- Sets the positions of 16 magnets while they are bonded to a motor's rotor, and stays in place afterwards.
- The steel core is 88 mm across. Two rows of eight magnets lie on it end to end, each magnet 45 mm long and 41° wide at 45° pitch.
- The front row must stand 7.5° round from the rear row, to cancel cogging.
- Magnets are 6 mm thick in the middle and 3.5 mm at their edges. A band is later wound over them at 50 mm radius, and nothing may stand out beyond that.
- Up to 2 mm of rotor length may be lost between the rows.
- 3000 rpm, magnets at about 100 °C.
- 3,000 a year.

Placing sixteen magnets by jig would leave pitch and skew to the operator. A moulded part carries both angles in its tool, so every rotor repeats them. Glass-filled PBT is stiff and non-magnetic.

A ring 1.5 mm thick separates the rows. Eight fingers point each way from it, and the front set is turned by the 7.5°. They fill the 4° gaps between magnets with 0.05 mm of play a side at their roots, and 1° of draft eases both moulding and magnet fitting.

Fingers 8 mm long are enough to square a magnet against the ring. They are 1.8 mm high, well below the magnets' 3.5 mm edges. The ring's outside radius is 49.5 mm, half a millimetre under the magnets' crowns, so it stays inside the band. The bore clears the core by 0.1 mm all round for adhesive.

The model, in build123d:

```python
"""Magnet comb. A ring between the two rows; its fingers stand between the magnets, the front ones turned by the skew"""

import math
from build123d import *

DRAFT = 1
CORE_D = 88
POLES = 8
MAGNET_T = 6
MAGNET_ARC = 41
SKEW = 7.5
BOND = 0.05
MAGNET_R = CORE_D / 2 + MAGNET_T
COMB_R, COMB_T, FINGER_T, FINGER_L, FINGER_PLAY = MAGNET_R - 0.5, 1.5, 1.8, 8, 0.1  # the comb between the rows sets pole pitch and skew


def lean(height, angle=DRAFT):
    return height * math.tan(math.radians(angle))


def shape(points, plane=Plane.XY):
    """A closed outline through corners; a third number is a chamfer, or with a minus sign a radius."""
    with BuildSketch(plane) as s:
        Polygon(*[p[:2] for p in points], align=None)
        for x, y, edge in [p for p in points if len(p) > 2]:
            corner = s.vertices().sort_by_distance((x, y, 0))[0]
            chamfer(corner, edge) if edge > 0 else fillet(corner, -edge)
    return s.sketch


def section(points):
    return shape(points, Plane.XZ)


def band(d0, d1, z0, z1, edge=0):
    return section([(r, z, edge) if edge else (r, z) for r, z in ((d0 / 2, z0), (d1 / 2, z0), (d1 / 2, z1), (d0 / 2, z1))])


def drafted(outline, z, height, angle):
    """Prisms that stand on the level z, or with a negative height hang from it, and narrow by their draft."""
    way, prisms = (0, 0, math.copysign(1, height)), []
    for face in outline.faces():
        with BuildPart() as p:
            extrude(Pos(0, 0, z) * face, amount=abs(height), dir=way)
            draft([f for f in p.faces() if abs(f.normal_at().Z) < 0.5], Plane((0, 0, z), z_dir=way), angle)
        prisms.append(p.part)
    return prisms


def mirrored(half):
    return shape(half + [(u, -v, *edge) for u, v, *edge in reversed(half)])


r0, gap = CORE_D / 2 + 2 * BOND, 360 / POLES - MAGNET_ARC
finger = mirrored([(r, lean(r, gap / 2) - FINGER_PLAY / 2) for r in (r0, r0 + FINGER_T)])
with BuildPart() as p:
    revolve(band(2 * r0, 2 * COMB_R, 0, COMB_T), Axis.Z)
    for z, length, turn in ((0, -FINGER_L, 0), (COMB_T, FINGER_L, SKEW)):
        with PolarLocations(0, POLES, 180 / POLES + turn):
            add(drafted(finger, z, length, DRAFT))

result = p.part
```
